A servo's second reduction, about 4.7:1, needs a wheel that turns round a fixed plastic post. From the wheel's lower face, z = 0, the post and its foot fill 6.7 mm of diameter up to z = 1.4 mm and 4.0 mm up to z = 4.7 mm; the driving pinion (11 teeth, module 0.3, 20 degrees, shift +0.5, at 9.4 mm centres) covers z = -0.55 to 1.85 mm, and above it on the same axis comes a 6.7 mm pinion and, from z = 7.35 mm, a 15.4 mm wheel. It passes 0.15 N m at stall to a steel pinion on its own axis, whose ten module 0.4 teeth are turned down to 4.4 mm between z = 4.7 and 6.8 mm, while the housing leaves 16.4 mm of diameter; output is 60,000 a year.

The teeth are needed low down and the drive to the steel pinion high up, with a post in between. That makes a top hat: a toothed brim, a hollow body over the post and a closed crown. It is turned from brass C360 bar, broached, and hobbed on the broached bore so that the teeth run true to it.

The brim has 52 teeth and is 15.8 mm across. It is 1.3 mm thick for 0.15 N m / 7.8 mm = 19 N on a tooth. A shift of -0.66 suits the 9.4 mm centres.

The hollow is 7.6 mm across and leaves 0.45 mm round the post's foot. With an outside of 9.8 mm the body has a 1.1 mm wall and clears the neighbouring pinion by over 1 mm. At 6.8 mm high it stays 0.55 mm under the wheel above.

The crown is 1.8 mm thick. Its ten slots take the pinion's teeth, 0.04 mm tight on their tips.

CAD program (CadQuery, mm):

```python
"""Second wheel. A top hat that covers the fixed plastic post."""

import cadquery as cq
from math import acos, cos, degrees, pi, radians, sin, tan

LEAD_IN = 0.3
PRESS = 0.04
LIGHT_PRESS = 0.01


class Teeth:
    def __init__(self, module, count, shift, backlash, angle=20, trim=0):
        self.module = module
        self.count = count
        self.shift = shift
        self.backlash = backlash
        self.angle = angle
        self.trim = trim  # turned off the tips, on the diameter, so that they keep a land

    @property
    def tip_d(self):
        return self.module * (self.count + 2 + 2 * self.shift) - self.trim

    @property
    def root_d(self):
        return self.module * (self.count - 2.5 + 2 * self.shift)

    @property
    def base_d(self):
        return self.module * self.count * cos(radians(self.angle))

    def half_tooth(self, d):
        """Half the angle that a tooth covers at diameter d."""
        pressure = radians(self.angle)
        thickness = self.module * (pi / 2 + 2 * self.shift * tan(pressure)) - self.backlash
        roll = acos(min(self.base_d / d, 1))
        return degrees(thickness / (self.module * self.count) + tan(pressure) - pressure - tan(roll) + roll)


class Stub:
    """A pinion's teeth, turned down, key into the broached bore of its wheel, which is centred on their tips."""

    def __init__(self, d, length, pilot, tight=PRESS):
        self.d = d
        self.length = length
        self.pilot = pilot
        self.tight = tight


WHEEL_2 = Teeth(0.3, 52, -0.66, 0.05)
PINION_2 = Teeth(0.4, 10, 0.25, 0, 25, 0.04)
FACE_1 = 1.0
FACE_2 = 1.3
FACE_3 = 1.6
STUB_2 = Stub(4.4, 2.1, 3.6)
HAT_D, HAT_BORE, HAT_CROWN = 9.8, 7.6, 1.8
END_PLAY, GEAR_GAP = 0.2, 0.55  # toothed faces that overlap stay 0.35 apart with all end play taken up
BUSH_L = 1.3
BUSH_Z = (22.4, 34.4)
GEAR_1_Z = BUSH_Z[0] + BUSH_L
GEAR_2_Z = GEAR_1_Z + FACE_1 + GEAR_GAP
WHEEL_3_Z = BUSH_Z[1] - END_PLAY - FACE_3
HAT_H = WHEEL_3_Z - GEAR_GAP - GEAR_2_Z


def polar(r, angle):
    return r * cos(radians(angle)), r * sin(radians(angle))


def toothed(teeth):
    """An involute outline, with a tooth on +x."""
    tip_d, root_d = teeth.tip_d, teeth.root_d
    foot_d = max(teeth.base_d, root_d)
    mid_d = foot_d + 0.4 * (tip_d - foot_d)
    pitch, foot = 360 / teeth.count, teeth.half_tooth(foot_d)
    mid, tip = teeth.half_tooth(mid_d), teeth.half_tooth(tip_d)
    outline = cq.Workplane("XY").moveTo(*polar(root_d / 2, -foot))
    for k in range(teeth.count):
        at = k * pitch
        if foot_d > root_d:
            outline = outline.lineTo(*polar(foot_d / 2, at - foot))
        outline = (
            outline
            .threePointArc(polar(mid_d / 2, at - mid), polar(tip_d / 2, at - tip))
            .threePointArc(polar(tip_d / 2, at), polar(tip_d / 2, at + tip))
            .threePointArc(polar(mid_d / 2, at + mid), polar(foot_d / 2, at + foot))
        )
        if foot_d > root_d:
            outline = outline.lineTo(*polar(root_d / 2, at + foot))
        outline = outline.threePointArc(
            polar(root_d / 2, at + pitch / 2), polar(root_d / 2, at + pitch - foot)
        )
    return outline.close()


def keyed_bore(teeth, stub, depth):
    """The broached bore of a wheel: one slot for each tooth of the stub, tight on their tips."""
    slot = max(d * sin(radians(teeth.half_tooth(d))) for d in (stub.pilot, teeth.module * teeth.count))
    return (
        cq.Workplane("XY")
        .polarArray(stub.d / 2, 0, 360, teeth.count)
        .rect(stub.d - stub.pilot + teeth.module, round(slot + LIGHT_PRESS, 2))
        .extrude(depth)
        .union(cq.Workplane("XY").circle(stub.pilot / 2).extrude(depth))
        .intersect(cq.Workplane("XY").circle((stub.d - stub.tight) / 2).extrude(depth))
    )


result = (
    toothed(WHEEL_2)
    .extrude(FACE_2)
    .union(cq.Workplane("XY").circle(HAT_D / 2).extrude(HAT_H))
    .faces(">Z")
    .edges()
    .chamfer(LEAD_IN)
    .cut(cq.Workplane("XY").circle(HAT_BORE / 2).extrude(HAT_H - HAT_CROWN))
    .cut(keyed_bore(PINION_2, STUB_2, HAT_H))
)
```
